Ten a year are needed of a holder that keeps a servo battery on the floor of a rover's tub. The battery is 52 mm wide, 31 mm long and 32.5 mm high, weighs 115 g and is set down first; its thin two-core lead leaves the rear face 16 mm right of centre and 12 mm up. Two bosses for 2.9 mm thread-forming screws lie flush in the floor, 33.5 mm either side of the battery's centre, and raised servo frames begin 38.5 mm either side. The deck, which is fitted last, is 62 mm above the floor. Bumps of 5 g lift the battery with about 6 N, and it must not rattle.

With the battery already in place, a cover open at the bottom is the simplest holder: it drops over and is screwed down. I print it in PA12 powder as one piece, with 2 mm walls.

Inside it measures 54 × 33 mm, which leaves 1 mm round the battery. The inside height is 34.7 mm. A 3 mm foam pad under the roof is squeezed by 0.8 mm on the 32.5 mm battery, about a quarter, and stops the rattle.

The two ears are 2.5 mm thick and reach 37.5 mm from the centre, 1 mm short of the servo frames. A 6 mm slot in the rear wall runs up 15 mm from the open edge, so the box passes over the lead without unplugging it.

The part in build123d (millimetres):

```python
"""Battery box."""

from math import acos, asin, atan2, cos, hypot, pi, sin, tan
from build123d import *

CLEAR = 3.2
BOX = (58, 37, 36.7)
BOX_EAR = 33.5
X, Y, Z = Vector(1, 0, 0), Vector(0, 1, 0), Vector(0, 0, 1)
CUT = Mode.SUBTRACT
UP = (Align.CENTER, Align.CENTER, Align.MIN)


def outline(corners):
    """A face from its corners, each (u, v) or (u, v, radius)."""
    points, runs = [Vector(*c[:2]) for c in corners], []
    for k, (corner, p) in enumerate(zip(corners, points)):
        if len(corner) == 2:
            runs.append([p])
            continue
        a, b, r = (points[k - 1] - p).normalized(), (points[(k + 1) % len(points)] - p).normalized(), corner[2]
        half = acos(a.dot(b)) / 2
        runs.append([p + a * (r / tan(half)), p + (a + b).normalized() * (r / sin(half) - r), p + b * (r / tan(half))])
    return joined(runs)


def band(circles):
    """The face inside a band laid anticlockwise round circles (u, v, radius); a negative radius presses it in."""
    ways = [atan2(b[1] - a[1], b[0] - a[0]) + asin((a[2] - b[2]) / hypot(b[0] - a[0], b[1] - a[1])) for a, b in zip(circles, [*circles[1:], circles[0]])]
    runs = []
    for k, (u, v, r) in enumerate(circles):
        turn = (ways[k] - ways[k - 1]) % (2 * pi) - (2 * pi if r < 0 else 0)
        runs.append([Vector(u + r * sin(t), v - r * cos(t)) for t in (ways[k - 1], ways[k - 1] + turn / 2, ways[k])])
    return joined(runs)


def joined(runs):
    """A face from points and three-point arcs, with straight lines between them."""
    edges = []
    for run, following in zip(runs, [*runs[1:], runs[0]]):
        if len(run) == 3:
            edges.append(Edge.make_three_point_arc(*run))
        if (run[-1] - following[0]).length > 1e-6:
            edges.append(Edge.make_line(run[-1], following[0]))
    return Face(Wire(edges))


def oblong(u0, u1, v0, v1, r=0):
    return [(u, v, r) if r else (u, v) for u, v in ((u0, v0), (u1, v0), (u1, v1), (u0, v1))]


def prism(sketch, along, start, end, mode=Mode.ADD, frame=Location()):
    """Extrudes a sketch along X (drawn in y, z), Y (in x, z) or Z (in x, y)."""
    plane = Plane.YZ if along == X else Plane.XZ if along == Y else Plane.XY
    place = frame * Pos(along * start) * plane.location
    face = sketch if isinstance(sketch, Face) else outline(sketch)
    extrude(face.moved(place), end - start, dir=way(frame, along), mode=mode)


def bosses(points, along, d, length, mode=Mode.ADD):
    with Locations(*[place(p, along) for p in points]):
        Cylinder(d / 2, length, align=UP, mode=mode)


def holes(points, along, d, depth):
    bosses(points, along, d, depth, CUT)


def place(at, z=Z, x=None):
    return Location(Plane(at, x_dir=x, z_dir=z))


def spot(frame, point):
    return (frame * Pos(point)).position


def way(frame, direction):
    return spot(frame, direction) - frame.position


w, l, h = BOX
with BuildPart() as box:
    prism(oblong(-w / 2, w / 2, -l / 2, l / 2, 4), Z, 0, h)
    fillet(box.edges().group_by(Axis.Z)[-1], 3)
    prism(band([(-BOX_EAR, 0, 4), (BOX_EAR, 0, 4)]), Z, 0, 2.5)
    prism(oblong(2 - w / 2, w / 2 - 2, 2 - l / 2, l / 2 - 2, 2), Z, 0, h - 2, CUT)
    holes([(s * BOX_EAR, 0, 0) for s in (1, -1)], Z, CLEAR, 2.5)
    prism(oblong(-19, -13, -4, 15, 2.9), Y, l / 2 - 3, l / 2 + 1, CUT)  # open below, so that the box drops over the battery's lead

result = box.part
```
